Two AWG6 silicone leads bring the battery's current into a spray drone through a tunnel in its belly cover. We need the piece that closes the tunnel round them and takes any pull before it reaches the terminals.

Measure from the body's underside. All that roofs the tunnel there is the end of a rib, 1.5 mm thick, which crosses above the cover's wall; on both sides of the rib the body is open upward. The tunnel is 28 mm wide there and 26.5 mm wide at its floor, 11 mm lower. The top 1.7 mm of its sides is the squeezed foam gasket between cover and body. The cover's wall and rim take up 4.9 mm along the leads. The leads lie 14 mm apart, 5.5 mm below the underside, and are to be gripped at 7 mm diameter. Their lugs and plug are put on afterwards. The cover is screwed up from below and can press on the piece.

Pesticide mist, fertiliser and a daily hose-down reach it from outside. 3,000 a year.

The cover's screws can do the sealing, so the piece only has to be soft and slightly too big. Its neck follows the tunnel's tapered section but stands 0.4 mm proud all round, and closing the cover squeezes it against the rib and the gasket's ends. Overhead the seal is thus a line only 1.5 mm wide, and the flanges rise 0.8 mm above the underside on either side of it. EPDM stands up to water and fertiliser salts, and compression moulding round two core pins forms it in one step.

A flange on each side of the wall takes a pull in either direction. They stand 5.2 mm apart, to straddle the 4.9 mm of wall and rim. The inner flange is 4 mm thick, because it resists a tug on the leads from outside; the outer one is 1.6 mm.

The two 7 mm holes are closed rings without a slit, which would be a path for water. That is possible because the grommet goes on before the lugs and the plug.

CAD program (CadQuery, mm):

```python
"""Main lead grommet."""

import cadquery as cq

TUNNELS = (14, 9)
TUNNEL_H = 11
LEAD_DROP = 5.5
MAIN_LEADS = (7, -7)


def lead_grommet(half, d, places):
    """Goes on its leads before their ends are made; the belly cover squeezes it, and its flanges take a pull. y runs up from the body's underside, z outward from the inner flange's outer face"""
    grommet = (
        cq.Workplane("XY")
        .polyline([
            (half - 0.4, -TUNNEL_H - 0.4),
            (half + 0.4, 0.4),
            (-half - 0.4, 0.4),
            (-half + 0.4, -TUNNEL_H - 0.4),
        ])
        .close()
        .extrude(5.5)
        .edges("|Z")
        .fillet(0.5)
    )
    for z, thick in ((-4, 4), (5.2, 1.6)):
        flange = (
            cq.Workplane("XY", origin=(0, -TUNNEL_H - 0.7, z))
            .box(2 * (half + 3), TUNNEL_H + 1.5, thick, centered=(True, False, False))
            .edges("|Z")
            .fillet(0.5)
        )
        grommet = grommet.union(flange)
    leads = (
        cq.Workplane("XY", origin=(0, 0, -4))
        .pushPoints([(x, -LEAD_DROP) for x in places])
        .circle(d / 2)
        .extrude(50)
    )
    return grommet.cut(leads)


MAIN_GRIP = (7, MAIN_LEADS)

result = lead_grommet(TUNNELS[0], *MAIN_GRIP)
```
